A vacuum interrupter has alumina tubes closed by stainless steel end caps. Between each tube and its cap we need a vacuum-tight ring. Heights count from the tube's end face.

- Tube: 130 mm outside, 116 mm inside, edges chamfered 0.8 mm, end face metallised.
- Cap: a cup 124 mm outside, open toward the tube, its rim at height 7.

The interrupter is closed in a vacuum furnace at about 800 °C. In cooling, the cap shrinks about 1 mm more on its diameter than the alumina: 124 x 780 x 10⁻⁵. The ring must not pass that strain to the ceramic, which would crack.

Inside, 0.0001 Pa has to last for life. The air outside presses the cap toward the tube with 0.1 MPa x 12,080 mm² = 1.2 kN. Later the whole is covered in silicone. Six go into each breaker, 4,800 a year.

Kovar shrinks nearly as alumina does, so the joint on the ceramic stays almost free of stress. The cap's extra shrinkage has to be taken up elsewhere, and a thin free wall does that by flexing.

The ring is an L in section, drawn from 0.8 mm sheet, pierced and trimmed. Its flange lies on the tube's end and starts at the tube's 116 mm bore. Its wall rises to 11 mm: the first 7 mm stand free and the last 4 mm lap the cap. The wall is 124.9 mm inside, which leaves 0.05 mm all round for the braze at 800 °C. By then the steel cap has grown about 124 x 780 x 0.85 x 10⁻⁵ = 0.8 mm more on its diameter than the Kovar. In a wall of 124.1 mm, which has that gap while the parts are cold, it would jam by 0.7 mm, stretch the ring and leave the braze no gap. Cold, the cap has 0.45 mm all round, and a jig has to centre it.

Thin as it is, the wall carries the air's push easily: 1,200 N / (π x 124.9 x 0.8) is 4 MPa.

The ring is nickel plated, so that the braze wets it. At 4,800 a year a drawing tool is justified, and every ring comes out with the same braze gap.

CAD program (FreeCAD, mm):

```python
"""Seal ring. Of Kovar, which shrinks as the ceramic does; its free wall takes up the end cap's greater shrinkage."""

from math import cos, radians, sin
import FreeCAD as App
import Part
from FreeCAD import Vector

BRAZE = 0.1

CERAMIC_D = 130
CERAMIC_T = 7
CAP_D = 124
CAP_GROWTH = 0.8  # how much more than the ring the cap grows on its diameter in the furnace
SEAL_T, SEAL_FREE, SEAL_LAP = 0.8, 7, 4


def folded(path, thickness, radius):
    """The section of a sheet whose middle line is folded along path, with that inside radius."""
    # path runs outwards to the corner, then up to the rim
    (foot, level), (wall, _), (_, rim) = path
    half = thickness / 2
    outer_radius = radius + thickness
    x = wall - half - radius
    z = level + half + radius
    c, s = cos(radians(45)), sin(radians(45))

    bottom = Vector(foot, 0, level - half)
    outer_start = Vector(x, 0, z - outer_radius)
    outer_mid = Vector(x + outer_radius * c, 0, z - outer_radius * s)
    outer_end = Vector(x + outer_radius, 0, z)
    outer_rim = Vector(wall + half, 0, rim)
    inner_rim = Vector(wall - half, 0, rim)
    inner_end = Vector(x + radius, 0, z)
    inner_mid = Vector(x + radius * c, 0, z - radius * s)
    inner_start = Vector(x, 0, z - radius)
    top = Vector(foot, 0, level + half)

    edges = [
        Part.LineSegment(bottom, outer_start).toShape(),
        Part.Arc(outer_start, outer_mid, outer_end).toShape(),
        Part.LineSegment(outer_end, outer_rim).toShape(),
        Part.LineSegment(outer_rim, inner_rim).toShape(),
        Part.LineSegment(inner_rim, inner_end).toShape(),
        Part.Arc(inner_end, inner_mid, inner_start).toShape(),
        Part.LineSegment(inner_start, top).toShape(),
        Part.LineSegment(top, bottom).toShape(),
    ]
    return Part.Face(Part.Wire(edges))


SEAL_R = (CAP_D + CAP_GROWTH + BRAZE + SEAL_T) / 2
SEAL_RING = ([(CERAMIC_D / 2 - CERAMIC_T, SEAL_T / 2), (SEAL_R, SEAL_T / 2), (SEAL_R, SEAL_FREE + SEAL_LAP)], SEAL_T, 2 * SEAL_T)


def drawn(path, thickness, radius):
    """A cup of sheet."""
    return folded(path, thickness, radius).revolve(Vector(0, 0, 0), Vector(0, 0, 1), 360)


result = drawn(*SEAL_RING)
Part.show(result)
```
